- Clamps most of a rubber wiper blade against the curved rear face of a squeegee bar, evenly, so that no water creeps behind it.
- Datum: the middle of the bar; x along it to the right, z up from the floor.
- Bar: rear face convex, radius 742 mm, from z 20 to 50, ending at x 300.
- Blade: 3 mm thick, lying on that face, its top at z 48.
- Right end: one M4 screw at x 288, z 35, through a 1.5 mm end clamp, the strap and the blade into the bar.
- Left end: a toggle latch pulls along the strap. Its keeper, 16 × 18 mm, is spot-welded on from x -207 to -191; a neighbouring strap ends at x -212.
- Dirty water and detergent; 300 a year.

A row of screws would press the blade only where they stand. A band pulled round a convex face presses everywhere, by its tension divided by its radius: each 100 N of pull gives 0.13 N per millimetre of blade beside the latch. Friction on the rubber takes some of the pull on the way: at a coefficient of 0.5, over the 38° from the keeper to the screw, 72 N is left, which gives 0.10 N per millimetre. The band still presses all along. So one screw anchors the right end and the latch does the rest.

The band must bend to the bar, so it is only 1.5 mm thick. It is cut from stainless 304 and rolled to the blade's outside, a radius of 745 mm, so that the latch doesn't waste its pull on bending it.

It is 24 mm high, from z 23 to 47. That keeps it 1 mm below the blade's top and 3 mm above the bar's lower edge, which leaves the wiping lip free. It runs from x -208 to 300, so the keeper is fully backed and 4 mm stays open to the next strap for tightening. The hole is 4.5 mm. Its edges are brushed, because fingers run along it when the blade is changed.

The part in CadQuery (millimetres):

```python
"""Long strap. x is measured from the middle of the bar and z from the floor; y points forward, and its zero lies 207 mm ahead of the middle of the bar's rear face."""

import math
import cadquery as cq

CLEAR = {3: 3.4, 4: 4.5, 5: 5.5, 6: 6.6, 8: 9, 10: 11}  # clearance holes

REAR_ARC = (535, 742)
BAR_X = 300
BLADE_T = 3
STRAP_T = 1.5
STRAP_Z = 35
STRAP_H = 24
LATCH_X = -230
END_CLAMP_X = 288


def on_arc(arc, x, out=0.0):
    """A point on a blade's arc; out is measured away from the bar."""
    y0, r = arc
    scale = (r + out) / r
    return x * scale, y0 - math.sqrt(r**2 - x**2) * scale


arc = REAR_ARC
x0, x1 = LATCH_X + 22, BAR_X
inner, outer = (
    [on_arc(arc, x, d) for x in (x0, (x0 + x1) / 2, x1)]
    for d in (BLADE_T, BLADE_T + STRAP_T)
)

# A rolled strip, out from the bar's face.
strap = (
    cq.Workplane("XY", origin=(0, 0, STRAP_Z - STRAP_H / 2))
    .moveTo(*inner[0])
    .threePointArc(inner[1], inner[2])
    .lineTo(*outer[2])
    .threePointArc(outer[1], outer[0])
    .close()
    .extrude(STRAP_H)
)

screw_x, screw_y = on_arc(arc, END_CLAMP_X, BLADE_T + STRAP_T)
screw_plane = cq.Plane(
    origin=(screw_x, screw_y, STRAP_Z),
    xDir=(0, 0, 1),
    normal=(screw_x, screw_y - arc[0], 0),
)
screw_hole = cq.Workplane(screw_plane).circle(CLEAR[4] / 2).extrude(3, both=True)

result = strap.cut(screw_hole)
```
